A satellite antenna must stand clear of the wash on a small boat's deck, its underside at least 75 mm up. Two such supports are needed each year.

Datum: the antenna's axis, at the deck.

- Deck: three M6 nuts sit under it on a radius of 11.5 mm, 120° apart. Their cap screws, 20 mm long with 12 mm washers, are tightened from above.
- Antenna: 185 g, 66 mm across, on a ground plate 100 mm across and 1.5 mm thick. Two M3 threads, 28 mm either side of the axis, take screws from below. A connector 14 mm across hangs 14 mm down from the antenna's base at the centre.
- Lead: 4 mm cable, which climbs outside and must reach that connector.
- Shocks of 3 g, spray, sun. Water that gets in must run out.

Strength hardly counts here: about 0.2 kg at 3 g is 6 N. Access does. The deck screws sit close to the axis and are turned from above, so the post is a tube that a key goes down. Its bore is 39 mm, and the washers reach out to 35 mm.

The outside is 45 mm, which leaves a 3 mm wall, and the height is 88 mm. A 6 mm floor takes the three screws. At the top a flange, 66 mm across and 4 mm thick, matches the antenna. Its two 3.4 mm holes lie outside the tube, so the M3 screws go in from below with a hex key.

The lead enters through a 9.8 mm hole at 60 mm height, under the shelter of the flange, and meets the connector inside. A 5 mm drain starts just below the level of the floor, so no puddle stays.

I sinter it in PA12. The overhanging flange then needs no supports, and nothing corrodes.

The part in CadQuery (millimetres):

```python
"""Antenna post."""

import cadquery as cq

CLEAR = {3: 3.4, 4: 4.5, 5: 5.5, 6: 6.6}  # clearance holes of the metric screws
FLANGE_T = 6
POST_D, POST_H, POST_FLANGE, POST_FLANGE_T, POST_SCREW_R, POST_CABLE_H = 45, 88, 66, 4, 11.5, 60
GNSS_SCREW_R = 28


def rod(d, start, end):
    """A round feature along z."""
    return cq.Workplane("XY", origin=(0, 0, start)).circle(d / 2).extrude(end - start)


side = cq.Workplane("XZ", origin=(0, -POST_D / 2, 0))
cable = side.center(0, POST_CABLE_H).circle(4.9).extrude(-5)
drain = side.center(0, FLANGE_T + 2).circle(2.5).extrude(-5)

post_screws = (
    cq.Workplane("XY")
    .polarArray(POST_SCREW_R, 90, 360, 3)
    .circle(CLEAR[6] / 2)
    .extrude(FLANGE_T)
)
gnss_screws = (
    cq.Workplane("XY", origin=(0, 0, POST_H - POST_FLANGE_T))
    .pushPoints([(-GNSS_SCREW_R, 0), (GNSS_SCREW_R, 0)])
    .circle(CLEAR[3] / 2)
    .extrude(POST_FLANGE_T)
)

post = (
    rod(POST_D, 0, POST_H)
    .union(rod(POST_FLANGE, POST_H - POST_FLANGE_T, POST_H))
    .cut(rod(POST_D - 6, FLANGE_T, POST_H))
    .cut(cable)
    .cut(drain)
    .cut(post_screws)
    .cut(gnss_screws)
)

result = post
```
